This is the back of a floor-standing battery cabinet. It keeps fingers out (IP20, 12.5 mm probe), lets warm air leave without a fan, and comes off only with a tool.

Positions: x from the cabinet's middle, z from the floor, depth from the rear face of the frame's posts.
- Posts: x 264 to 300 on both sides, with M5 threads at x ±283 and z 152.5, 732.5, 1,312.5 and 1,892.5.
- The deck's top is at z 79, the top frame's at z 1,986. Both reach back to the posts' rear face, and their edges there are rounded to 6 mm.
- The cabinet may end 20 mm behind the posts and is 600 wide.
- An M6 earth stud, 15 long on a 14 mm flange, is welded to the panel's inside at x 210, z 150. At most 0.1 Ω to the frame.

Up to 250 W of heat has to get out. Indoors, 0 to 40 °C; 1,000 panels a year.

A flat sheet of this size would be floppy, and the cabinet has 20 mm of depth to spare behind its posts. I make the panel a shallow pan that uses all of it. Its walls stiffen the long edges and the earth stud fits inside. Brims 30 mm wide lie on the posts, with eight 6.5 mm holes that give each M5 screw 0.75 mm of room all round.

The end flanges stop 3 mm short of the posts' plane. Past the deck's rounded edge that leaves 5.4 mm, a gap far too small for the probe; at the top frame it is less.

Air leaves by three fields of 145 slots, each 6 × 60 mm: 0.157 m² in all. Carrying off 250 W at a 10 K rise takes 250 / (1.2 × 1,005 × 10) = 0.021 m³/s, or 0.13 m/s through the slots, slow enough for natural draught. The lowest field starts at z 202, above the stud.

It is 1.2 mm DC01. The 435 equal slots suit a turret press; a brake folds the pan, which is powder coated with its earth point bare.

The part in CadQuery (millimetres):

```python
"""Rear panel. A shallow pan whose brims lie on the rear posts (y = 0). z = 0 is the panel's middle, 1032.5 above the floor."""

import cadquery as cq

DEPTH = 1070
SKIN_R = 2  # inside radius of the folds
FRAME_REAR = 1050
DECK = 79
POST_TOP = 1966
POST_MID = (DECK + POST_TOP) / 2
REAR_T, REAR_HALF, REAR_PAN_HALF, REAR_BOTTOM, REAR_TOP = 1.2, 298, 268, 80, 1985
REAR_SCREW_X, REAR_SCREW_Z = 283, (-870, -290, 290, 870)
VENT_W, VENT_L, VENT_PITCH, VENT_ROW, REAR_FIELDS = 6, 60, 16, 70, (-660, 0, 660)

depth, half, middle = DEPTH - FRAME_REAR, (REAR_TOP - REAR_BOTTOM) / 2, (REAR_TOP + REAR_BOTTOM) / 2
outer_r = SKIN_R + REAR_T

# A hat section with its brims on y = 0 and its crown toward +y
hat = (
    cq.Workplane("XY")
    .moveTo(0, depth)
    .lineTo(REAR_PAN_HALF - outer_r, depth)
    .tangentArcPoint((outer_r, -outer_r))
    .lineTo(REAR_PAN_HALF, outer_r)
    .tangentArcPoint((SKIN_R, -SKIN_R))
    .lineTo(REAR_HALF, REAR_T)
    .lineTo(REAR_HALF, 0)
    .lineTo(REAR_PAN_HALF + SKIN_R, 0)
    .tangentArcPoint((-outer_r, outer_r))
    .lineTo(REAR_PAN_HALF - REAR_T, depth - outer_r)
    .tangentArcPoint((-SKIN_R, SKIN_R))
    .lineTo(0, depth - REAR_T)
    .mirrorY()
    .extrude(half - outer_r, both=True)
)

# The crown with its top and bottom flanges
flanges = (
    cq.Workplane("YZ")
    .moveTo(depth, 0)
    .lineTo(depth, half - outer_r)
    .tangentArcPoint((-outer_r, outer_r))
    .lineTo(3, half)
    .lineTo(3, half - REAR_T)
    .lineTo(depth - outer_r, half - REAR_T)
    .tangentArcPoint((SKIN_R, -SKIN_R))
    .lineTo(depth - REAR_T, 0)
    .mirrorX()
    .extrude(REAR_PAN_HALF - outer_r, both=True)
)

screw_holes = (
    cq.Workplane("XZ")
    .pushPoints([(s * REAR_SCREW_X, POST_MID + z - middle) for s in (-1, 1) for z in REAR_SCREW_Z])
    .circle(6.5 / 2)
    .extrude(-REAR_T)
)

panel = hat.union(flanges).cut(screw_holes)
for z in REAR_FIELDS:
    vents = (
        cq.Workplane("XZ", origin=(0, depth, z))
        .rarray(VENT_PITCH, VENT_ROW, 29, 5)
        .rect(VENT_W, VENT_L)
        .extrude(2 * REAR_T)
    )
    panel = panel.cut(vents)

result = panel
```
